This block shares clamp and release air among five cylinders. Datum: middle of its valve face; x along, y up, z out, in mm.

- Valve: ports at (−20.5, −1) clamp and (−44.5, −1) release, each inside an O-ring of 16 bore; M5 screws at (−20.5, −17), (−20.5, 15).
- On the same face, M5 fittings 8.5 across: clamp at x 15.5, 25.5, 35.5, 45.5; release at x 10.5, 20.5, 30.5, 40.5.
- The fifth cylinder's two G1/8 fittings, 13 across, leave the +x end.
- A G1/8 pressure switch reads clamp air from below at x −40.5.
- M5 screws at z −20.5: from above at x −38.5 and 41.5, where it hangs from a plate at y 23; from below at x 5.5 and 21.5 for a bracket.
- 7 bar; room 125 × 50 × 32.
- 50 a year.

Two straight drillings do the whole job. They run side by side from the +x end, 103 mm deep and 14 mm apart, clamp below and release above. At 8.8 mm they are already the tapping size for G1/8, so their mouths take the fifth cylinder's fittings and need no plugs. The spacing leaves room for the two 13 mm fittings.

Both lie 10 mm behind the valve face. The other outlets are short M5 holes straight down into them. The valve's ports sit at one height, so each 4 mm feed is offset 5.5 mm inside its O-ring to reach its own gallery.

The block is 113 × 46 × 28 mm, milled from 6061-T6, drilled and anodised. The mounting screws pass behind the galleries. The thinnest wall, beside the valve screws, is 2.1 mm, ample for 7 bar.

The model, in FreeCAD:

```python
"""Manifold. Two galleries, clamp and release. Each has four outlets in the valve face and a fifth at its mouth.

The constants give places in the axes of the whole fixture: x out of the valve face, y along the block, z up.
MANIFOLD_FRAME turns them into the brief's axes, in which the block is drawn."""

import FreeCAD as App
import Part
from FreeCAD import Vector

BASE_T = 20
EDGE = 1
PILLAR_L = 105
G18 = 9.73  # G1/8 to ISO 228
PITCH = {3: 0.5, 4: 0.7, 5: 0.8, 6: 1, 8: 1.25, 10: 1.5, G18: 0.907}
TAP_DRILL = {3: 2.5, 4: 3.3, 5: 4.2, 6: 5, 10: 8.5, G18: 8.8}
DRILL_PAST = 4  # pitches of drilled hole under a blind thread
CARRIER_Z = BASE_T + PILLAR_L
MOUNT_THREAD = 13
MANIFOLD_X, MANIFOLD_T, MANIFOLD_H, MANIFOLD_Y = -189, 28, 46, (-118, -5)  # x of its valve face
MANIFOLD_Z = CARRIER_Z - MANIFOLD_H
MANIFOLD_SCREWS = [(-209.5, y) for y in (-100, -20)]
VALVE_Y = -94
VALVE_Z = 101
NAMUR_PORTS = 24
NAMUR_SCREWS = 32
VALVE_PORTS = [VALVE_Y + side * NAMUR_PORTS / 2 for side in (1, -1)]  # y of clamp and release
VALVE_SCREWS = [(VALVE_PORTS[0], VALVE_Z + side * NAMUR_SCREWS / 2) for side in (-1, 1)]  # y, z
GALLERY_X, GALLERY_L, GALLERY_Z = MANIFOLD_X - 10, 103, (VALVE_Z - 7, VALVE_Z + 7)  # clamp, release
FEED_D, FEEDS = 4, [(y, VALVE_Z + side * 5.5) for y, side in zip(VALVE_PORTS, (-1, 1))]  # from within each O-ring to its gallery
PIPE_PORT = 8
SWITCH_AT = (GALLERY_X, -102)
BRACKET_SCREWS = [(MANIFOLD_SCREWS[0][0], y) for y in (-56, -40)]
OUTLET_PORT = 6
LANE_Y, LANE_PITCH, LANE_ORDER = -16, 5, (4, 2, 5, 3)
LANES = {(n, line): LANE_Y - (2 * k + line) * LANE_PITCH for k, n in enumerate(LANE_ORDER) for line in (0, 1)}
OUTLETS = [(y, GALLERY_Z[line]) for (_, line), y in LANES.items()]  # y, z


def drilled_depth(size, thread):
    return round(thread + DRILL_PAST * PITCH[size], 1)


def tapped_hole(mouth, way, size, thread, depth):
    drill = Part.makeCylinder(TAP_DRILL[size] / 2, depth, mouth, way)
    return drill.fuse(Part.makeCylinder(size / 2, thread, mouth, way))


MANIFOLD_L = MANIFOLD_Y[1] - MANIFOLD_Y[0]
MANIFOLD_FRAME = App.Placement(
    Vector(MANIFOLD_X, sum(MANIFOLD_Y) / 2, MANIFOLD_Z + MANIFOLD_H / 2),
    App.Rotation(Vector(0, 1, 0), Vector(0, 0, 1), Vector(1, 0, 0), "ZXY"))
GALLERY_DEPTH = MANIFOLD_X - GALLERY_X


def on_manifold(x, y, z):
    p = MANIFOLD_FRAME.inverse().multVec(Vector(x, y, z))
    return Vector(round(p.x, 3), round(p.y, 3), round(p.z, 3))


def on_valve_face(places):
    return [on_manifold(MANIFOLD_X, y, z) for y, z in places]


MANIFOLD_EDGE_HOLES = [
    *[(on_manifold(GALLERY_X, MANIFOLD_Y[1], z), (-1, 0, 0), G18, PIPE_PORT, GALLERY_L) for z in GALLERY_Z],
    (on_manifold(*SWITCH_AT, MANIFOLD_Z), (0, 1, 0), G18, PIPE_PORT, GALLERY_Z[0] - MANIFOLD_Z),
    *[(on_manifold(x, y, z), (0, way, 0), 5, MOUNT_THREAD, drilled_depth(5, MOUNT_THREAD))
      for places, z, way in ((MANIFOLD_SCREWS, CARRIER_Z, -1), (BRACKET_SCREWS, MANIFOLD_Z, 1)) for x, y in places]]

DOWN = Vector(0, 0, -1)

manifold = Part.makeBox(MANIFOLD_L, MANIFOLD_H, MANIFOLD_T, Vector(-MANIFOLD_L / 2, -MANIFOLD_H / 2, -MANIFOLD_T))
manifold = manifold.makeFillet(EDGE, [e for e in manifold.Edges if abs(e.BoundBox.ZLength - MANIFOLD_T) < 0.01])
for mouth in on_valve_face(FEEDS):
    manifold = manifold.cut(Part.makeCylinder(FEED_D / 2, GALLERY_DEPTH, mouth, DOWN))
for mouth in on_valve_face(OUTLETS):
    manifold = manifold.cut(tapped_hole(mouth, DOWN, 5, OUTLET_PORT, GALLERY_DEPTH))  # M5
for mouth in on_valve_face(VALVE_SCREWS):
    manifold = manifold.cut(tapped_hole(mouth, DOWN, 5, MOUNT_THREAD, drilled_depth(5, MOUNT_THREAD)))
for mouth, way, size, length, depth in MANIFOLD_EDGE_HOLES:
    manifold = manifold.cut(tapped_hole(mouth, Vector(*way), size, length, depth))

result = manifold.removeSplitter()
Part.show(result)
```
